Design a 6 kg robot's forearm. Datum: wrist centre, x forward, y left; millimetres.

Its root seats at x -423 on a hub: spigot 70 × 4, flange 128, six M6 and one 6 mm pin on a 114 circle. Leads enter through the middle.

The wrist, 60 wide, bends ±135° about y; its 88 nose reaches 100. A strain-wave unit (body 63, flange 79, eight M4 on 71) seats at y -42. A 72 × 9 ball bearing starts at y 38 and must float sideways.

Two motors, 60 square and 82 long, lie crosswise at x -162.5 (plate seat y -49) and x -250 (y 46). Their 96 × 68 plates take M4 at ±39, ±20. Belt covers seat at y ±55, with M5 at (-312, 0), (44, 0), (-191, ±44), (-77, ±44).

Load: 180 N at x 165; 51 N m about x. Dust, oil mist. 1,500 yearly.

One casting joins a round root, a tube, a motor room and a fork. A356 keeps it light at the end of the arm, and sand suits the hollow shape at this volume: one core forms tube and motor room, another the fork.

The tube is 92 across with 6 mm walls. At the root's end 180 N × 0.57 m gives 103 N m, or about 3 MPa on 32,700 mm³. Stiffness and casting therefore set the wall, not strength.

The motors lie side by side, facing opposite ways, behind decks about 8 to 11 thick with 66 × 64 windows.

The fork's bosses stand 68 apart, 4 mm clear of the wrist on each side. The bearing's 72 mm seat is wider than the reducer's 63 mm seat, so both can be bored from one side and stay in line. The bearing's shoulder lies 0.5 deeper than its ring, which leaves the float.

The part in FreeCAD (millimetres):

```python
"""Forearm."""

import math
import FreeCAD as App
import Part
from FreeCAD import Vector

X, Y, Z = Vector(1, 0, 0), Vector(0, 1, 0), Vector(0, 0, 1)
PITCH = {3: 0.5, 4: 0.7, 5: 0.8, 6: 1, 8: 1.25, 10: 1.5, 12: 1.75, 14: 2, 16: 2, 20: 1.5, 40: 1.5}  # ISO 261; M20 and M40 as for glands, EN 60423
CLEARANCE = {3: 3.4, 4: 4.5, 5: 5.5, 6: 6.6, 8: 9, 10: 11, 12: 13.5, 14: 15.5, 16: 18}  # ISO 273
DRAFT, STOCK = 1.2, 3  # castings' draft and machining stock
LEAD_IN = 0.5
PRESS = 0.012


class Holes:
    """Like holes: their face, its spots, size and depth. kind: drilled, reamed or tapped."""

    def __init__(self, face, spots, d, depth, kind="drilled", through=True):
        self.face, self.spots = face, spots
        self.d, self.depth = d, depth
        self.kind, self.through = kind, through


class Bore:
    """A stepped bore from a face: (diameter, depth), or (diameter, depth, SEAT) where something fits in it."""

    def __init__(self, face, steps):
        self.face, self.steps = face, steps


SEAT = "H7"


def facing(out, x=0, y=0, z=0):
    """The plane through a point that looks along an axis."""
    x_dir = Y if abs(out.x) > 1e-6 else X
    return App.Placement(Vector(x, y, z), App.Rotation(x_dir, out.cross(x_dir), out, "ZXY"))


def offset(plane, distance):
    """The plane moved along its normal."""
    return plane * App.Placement(Vector(0, 0, distance), App.Rotation())


def even(count, first=0):
    return [first + k * 360 / count for k in range(count)]


def polar(radius, angle):
    return radius * math.cos(math.radians(angle)), radius * math.sin(math.radians(angle))


def circle_of(diameter, angles):
    return [polar(diameter / 2, angle) for angle in angles]


def grid_of(us, vs):
    return [(u, v) for u in us for v in vs]


def oblong(u0, u1, v0, v1, radius=0):
    """Corners of a rectangle; a corner's third figure is its radius."""
    return [(u0, v0, radius), (u1, v0, radius), (u1, v1, radius), (u0, v1, radius)]


def tapped(face, spots, size, depth, through=False):
    return Holes(face, spots, size, depth, "tapped", through)


def reamed(face, spots, d, depth, through=False):
    return Holes(face, spots, d, depth, "reamed", through)


def cleared(face, spots, size, depth):
    """Clearance holes for screws of that size."""
    return Holes(face, spots, CLEARANCE[size], depth)


FOREARM_L = 640
SPIGOT_H = 4
DOWEL_D = 6
DOWEL_L = 16

# Flat strain-wave unit of J5: heights from its input face
WAVE_FLANGE_D, WAVE_FLANGE, WAVE_BODY_D = 79, 8, 63
WAVE_BOLTS = circle_of(71, even(4, 15) + even(4, 75))
WAVE_L = 26
WAVE_BOLT = 4
ROLL_BEARING, FORK_BEARING = (60, 90, 13), (55, 72, 9)  # RB6013, 6811
INPUT_BEARING = (8, 19, 6)
INPUT_SEAL = (12, 16, 3)
SEAL_TRACK = (INPUT_BEARING[0], INPUT_SEAL[0], INPUT_SEAL[2])  # a hard ring between the J5 input's bearing and its pulley
BARREL_FRONT = 196
ROLL_BEARING_X = BARREL_FRONT - 1 - ROLL_BEARING[2]
ROLL_HUB_FLANGE, ROLL_HUB_D, ROLL_HUB_SPIGOT = (25, 35), 128, 70
FOREARM_SCREWS, FOREARM_DOWEL = circle_of(114, even(6, 30)), circle_of(114, [0])
ROOT_X, ROOT_R, TUBE_R, TUBE_WALL = (-433, -407), 73, 46, 6
THROAT_R = 36  # between the tube and the motors' room
ROOT_SEAT_X = ROLL_BEARING_X + ROLL_HUB_FLANGE[1] - FOREARM_L
BODY_BACK, BODY_R, BODY_HALF = -268, 51, 55  # the covers' outline runs round BODY_BACK and the wrist centre
TUBE_PAD, TUBE_PAD_HALF = (-385, -300, -48, 48, 3), 13
TUBE_RIB, TUBE_RIB_HALF = (ROOT_X[1] - 4, BODY_BACK - 40, -5, 5), TUBE_R + 3
TUBE_PAD_HOLES = [tapped(offset(facing(Z * side), TUBE_PAD[3]), grid_of((-346, -332), [0]), 4, 7) for side in (-1, 1)]  # for the user's hose clips
TUBE_BOSSES = [oblong(-354, -324, side * 34, side * TUBE_R, 3) for side in (-1, 1)]  # inside the tube: they keep those holes blind
FORK_HALF, FORK_BOSS_R, FORK_BOSS_Y, FORK_BEARING_Y = 47, 45, 34, 38  # the fork's cast faces stand 3 or more off the wrist
FORK_GAP = [(80, -70), (80, 70), (-132, 70), (-82, 0, 20), (-132, -70)]
DECK_Y, DECK_T, DECK_RECESS = 46, 8, oblong(-301, -112, -36, 36, 11)
MOTOR_ROOM, MOTOR_WINDOW = oblong(-304, -118, -45, 45, 30), (66, 64)
TIE_MOUNT_STEM = (6, 7, 0.1)
TIE_MOUNT_SPOTS = {"J5": grid_of([-291], (-20.5, 20.5)), "J6": grid_of([-203], (-27, 27))}  # by the belt whose deck carries them
BELT_PITCH = 5
PULLEY_TEETH = 20
BELT_L = {"J5": 425, "J6": 600}
MOTOR_X = {joint: -(length - BELT_PITCH * PULLEY_TEETH) / 2 for joint, length in BELT_L.items()}
SIDE = {"J5": facing(-Y), "J6": facing(Y)}  # each belt's side, from the forearm's middle outward
STAND_OFF = {"J5": SEAL_TRACK[2], "J6": 0}  # the J5 belt's whole drive stands further out, by the room of its shaft seal
COVER_SCREWS = [(BODY_BACK - 44, 0), (44, 0), *grid_of((-191, -77), (-44, 44))]
PLATE_SCREWS = grid_of((-39, 39), (-20, 20))
COVER_SEAT_HOLES = {joint: tapped(offset(side, BODY_HALF), COVER_SCREWS, 5, 12) for joint, side in SIDE.items()}
DECK_HOLES = {joint: tapped(offset(side, DECK_Y + STAND_OFF[joint]), [(MOTOR_X[joint] + u, v) for u, v in PLATE_SCREWS], 4, DECK_T + 2) for joint, side in SIDE.items()}
DECK_EARTH_HOLE = tapped(offset(SIDE["J5"], DECK_Y + STAND_OFF["J5"]), [(-292, 0)], 4, 7)
TIE_MOUNT_HOLES = {joint: Holes(offset(side, DECK_Y + STAND_OFF[joint]), TIE_MOUNT_SPOTS[joint], TIE_MOUNT_STEM[0], DECK_T + STAND_OFF[joint]) for joint, side in SIDE.items()}
J5_OUTPUT_Y = 24
J5_UNIT_Y = J5_OUTPUT_Y + WAVE_L
CHEEK_T = BODY_HALF - FORK_BOSS_Y
FORK_FLOAT = 0.5  # the fork bearing's outer ring slides so far each way between two shoulders: the reducer alone locates the wrist
CHEEK_BORES = {"J5": Bore(offset(SIDE["J5"], BODY_HALF), [(WAVE_FLANGE_D + 0.6, BODY_HALF - J5_UNIT_Y + WAVE_FLANGE), (WAVE_BODY_D, CHEEK_T + 1, SEAT)]),
               "J6": Bore(offset(SIDE["J6"], BODY_HALF), [(FORK_BEARING[1] + PRESS, BODY_HALF - FORK_BEARING_Y + FORK_FLOAT, SEAT), (WAVE_BODY_D + 2, CHEEK_T + 1)])}
J5_UNIT_HOLES = tapped(offset(SIDE["J5"], J5_UNIT_Y - WAVE_FLANGE), WAVE_BOLTS, WAVE_BOLT, J5_UNIT_Y - WAVE_FLANGE - FORK_BOSS_Y, through=True)
ROOT_BORE = Bore(facing(-X, ROOT_X[0]), [(ROLL_HUB_D + 2, ROOT_SEAT_X - ROOT_X[0]), (ROLL_HUB_SPIGOT, ROOT_SEAT_X - ROOT_X[0] + SPIGOT_H + 1, SEAT)])
ROOT_FACE, ROOT_FACE_D, ROOT_CUT = facing(X, -412), 102, 6  # back-faced for the screws' heads
ROOT_HOLES = cleared(ROOT_FACE, FOREARM_SCREWS, 6, ROOT_FACE.Base.x - ROOT_SEAT_X)
ROOT_SEAT = facing(-X, ROOT_SEAT_X)
ROOT_DOWEL = reamed(ROOT_SEAT, FOREARM_DOWEL, DOWEL_D, DOWEL_L / 2)


def outline(corners):
    """A face through corners (u, v) or (u, v, radius)."""
    spots = [Vector(corner[0], corner[1], 0) for corner in corners]
    turns = []  # where each corner starts and ends, and its arc
    for k, corner in enumerate(corners):
        at = spots[k]
        radius = corner[2] if len(corner) > 2 else 0
        if not radius:
            turns.append((at, at, None))
            continue
        before = (spots[k - 1] - at).normalize()
        after = (spots[(k + 1) % len(spots)] - at).normalize()
        half = before.getAngle(after) / 2
        start = at + before * (radius / math.tan(half))
        end = at + after * (radius / math.tan(half))
        middle = at + (before + after).normalize() * (radius / math.sin(half) - radius)
        turns.append((start, end, Part.Arc(start, middle, end).toShape()))
    edges = []
    for k, (start, end, arc) in enumerate(turns):
        edges.append(Part.LineSegment(turns[k - 1][1], start).toShape())
        if arc:
            edges.append(arc)
    return Part.Face(Part.Wire(edges))


def stadium(u0, u1, radius):
    curves = [Part.LineSegment(Vector(u0, -radius, 0), Vector(u1, -radius, 0)),
              Part.Arc(Vector(u1, -radius, 0), Vector(u1 + radius, 0, 0), Vector(u1, radius, 0)),
              Part.LineSegment(Vector(u1, radius, 0), Vector(u0, radius, 0)),
              Part.Arc(Vector(u0, radius, 0), Vector(u0 - radius, 0, 0), Vector(u0, -radius, 0))]
    return Part.Face(Part.Wire([curve.toShape() for curve in curves]))


def prism(sketch, plane, start, end):
    """Extrudes a face between two heights over a plane."""
    return sketch.translated(Vector(0, 0, start)).extrude(Vector(0, 0, end - start)).transformed(plane.toMatrix())


def spin(profile, axis=App.Placement()):
    """Revolves corners (radius, height) about a plane's normal."""
    face = outline(profile).rotated(Vector(0, 0, 0), X, 90)
    return face.revolve(Vector(0, 0, 0), Z, 360).transformed(axis.toMatrix())


def tube(bore, outside, start, end):
    """The profile of a ring, from its diameters."""
    return [(bore / 2, start), (outside / 2, start), (outside / 2, end), (bore / 2, end)]


def narrowing(height):
    """What the draft takes off each side over a height."""
    return height * math.tan(math.radians(DRAFT))


def across(centres, radius, half):
    """A side view (x, z) that runs at a radius round two centres, or four of a rectangle, drafted from the middle plane out to both sides."""
    spots = [Vector(u, v, 0) for u, v in centres]
    far = radius - narrowing(half)
    pieces = []
    for k, start in enumerate(spots):
        end = spots[(k + 1) % len(spots)]
        run = end - start
        out = Vector(run.y, -run.x, 0).normalize()
        section = Part.Face(Part.makePolygon([start - Z * half, start + out * far - Z * half, start + out * radius,
                                              start + out * far + Z * half, start + Z * half, start - Z * half]))
        pieces.append(section.extrude(run))
        pieces.append(section.translated(run).revolve(end, Z, 360 / len(spots)))
    if len(spots) > 2:
        pieces.append(prism(outline(centres), App.Placement(), -half, half))
    solid = pieces[0].multiFuse(pieces[1:]).removeSplitter()
    return solid.transformed(facing(-Y).toMatrix())


def rounded_block(corners, half, edge):
    block = prism(outline(corners), facing(-Y), -half, half)
    return block.makeFillet(edge, [e for e in block.Edges if abs(abs(e.CenterOfMass.y) - half) < 1e-4])


def bore_profile(bore):
    """A stepped bore's section, with a lead-in at each seat."""
    profile, top = [(0, 0)], 0
    for diameter, depth, *seat in bore.steps:
        profile += [(diameter / 2 + LEAD_IN, -top), (diameter / 2, -top - LEAD_IN)] if seat else [(diameter / 2, -top)]
        profile.append((diameter / 2, -depth))
        top = depth
    return profile + [(0, -top)]


def cut_bore(part, bore):
    return part.cut(spin(bore_profile(bore), bore.face))


def pilot_of(holes):
    """Diameter and full depth of the drill that makes or opens these holes."""
    if holes.kind == "tapped":
        return round(holes.d - PITCH[holes.d] + 0.01, 1), holes.depth + (0 if holes.through else 3 * PITCH[holes.d])
    if holes.kind == "reamed":
        return holes.d - 0.2, holes.depth + (0 if holes.through else 1)
    return holes.d, holes.depth


def cut_holes(part, *patterns):
    for holes in patterns:
        drill, deep = pilot_of(holes)
        below = [(drill / 2, -holes.depth), (drill / 2, -deep)] if deep > holes.depth else []
        point = 0 if holes.through else drill / 2 * math.tan(math.radians(20))
        cutter = spin([(0, 0), (holes.d / 2, 0), (holes.d / 2, -holes.depth), *below, (0, -deep - point)])
        places = [holes.face * App.Placement(Vector(u, v, 0), App.Rotation()) for u, v in holes.spots]
        part = part.cut([cutter.transformed(place.toMatrix()) for place in places])
    return part


def skim(part, sketch, face, stock=2 * STOCK):
    """Takes the stock off a face."""
    return part.cut(prism(sketch, face, 0, stock))


def forearm_body():
    back = ROOT_X[0]
    root = spin([(0, back), (ROOT_R, back), (ROOT_R, ROOT_X[1] - 3, 8), (TUBE_R, ROOT_X[1], 5), (TUBE_R, BODY_BACK), (0, BODY_BACK)],
                facing(X) * App.Placement(Vector(0, 0, 0), App.Rotation(Z, 45)))

    case = across([(BODY_BACK, 0), (0, 0)], BODY_R + 1, BODY_HALF + STOCK)

    u0, u1, v0, v1, radius = TUBE_PAD
    centres = [corner[:2] for corner in oblong(u0 + radius, u1 - radius, v0 + radius, v1 - radius)]
    pad = across(centres, radius, TUBE_PAD_HALF)

    # the rib's section (y, z); its ends lie within the root and the body
    u0, u1, v0, v1 = TUBE_RIB
    less = narrowing(TUBE_RIB_HALF)
    section = [(-TUBE_RIB_HALF, v0 + less, 2), (0, v0), (TUBE_RIB_HALF, v0 + less, 2),
               (TUBE_RIB_HALF, v1 - less, 2), (0, v1), (-TUBE_RIB_HALF, v1 - less, 2)]
    rib = prism(outline(section), facing(X), u0, u1)

    body = root
    for piece in (case, pad, rib):
        body = body.fuse(piece).removeSplitter()
    return body


def forearm_room():
    """The tube's bore, and the room of the two wrist motors with a window on each side of each."""
    back, neck, bore = ROOT_X[0] - STOCK, ROLL_HUB_SPIGOT / 2 - STOCK, TUBE_R - TUBE_WALL
    room = rounded_block(MOTOR_ROOM, DECK_Y - DECK_T, 4)
    room = room.fuse(spin([(0, back), (ROLL_HUB_D / 2 - STOCK, back), (ROLL_HUB_D / 2 - STOCK, ROOT_SEAT_X - STOCK), (neck, ROOT_SEAT_X - STOCK), (neck, ROOT_X[1] - 8), (bore, ROOT_X[1]),
                           (bore, BODY_BACK - 60), (THROAT_R, BODY_BACK - 50), (THROAT_R, BODY_BACK), (0, BODY_BACK)], facing(X)))
    for x in MOTOR_X.values():
        window = oblong(x - MOTOR_WINDOW[0] / 2, x + MOTOR_WINDOW[0] / 2, -MOTOR_WINDOW[1] / 2, MOTOR_WINDOW[1] / 2, 6)
        room = room.fuse(prism(outline(window), facing(-Y), -BODY_HALF - STOCK, BODY_HALF + STOCK))
    for boss in TUBE_BOSSES:
        room = room.cut(prism(outline(boss), facing(-Y), -TUBE_R, TUBE_R))
    return room.removeSplitter()


def fork_room():
    room = prism(outline(FORK_GAP), facing(-Y), -FORK_HALF, FORK_HALF)
    for side in SIDE.values():
        room = room.cut(spin([(0, FORK_BOSS_Y), (FORK_BOSS_R, FORK_BOSS_Y, 3), (FORK_BOSS_R, FORK_HALF), (0, FORK_HALF)], side))
    return room


forearm = forearm_body().cut(forearm_room()).cut(fork_room())
for joint, side in SIDE.items():
    forearm = skim(forearm, stadium(BODY_BACK, 0, BODY_R + 2), offset(side, BODY_HALF))
    forearm = forearm.cut(prism(outline(DECK_RECESS), side, DECK_Y + STAND_OFF[joint], BODY_HALF))
    forearm = cut_bore(forearm, CHEEK_BORES[joint])
    forearm = cut_holes(forearm, COVER_SEAT_HOLES[joint], DECK_HOLES[joint], TIE_MOUNT_HOLES[joint])
forearm = cut_bore(forearm, ROOT_BORE)
forearm = forearm.cut(spin(tube(ROOT_FACE_D, 2 * ROOT_R + 2, 0, ROOT_CUT), ROOT_FACE))
forearm = cut_holes(forearm, J5_UNIT_HOLES, ROOT_HOLES, ROOT_DOWEL, DECK_EARTH_HOLE, *TUBE_PAD_HOLES)

result = forearm.removeSplitter()
Part.show(result)
```
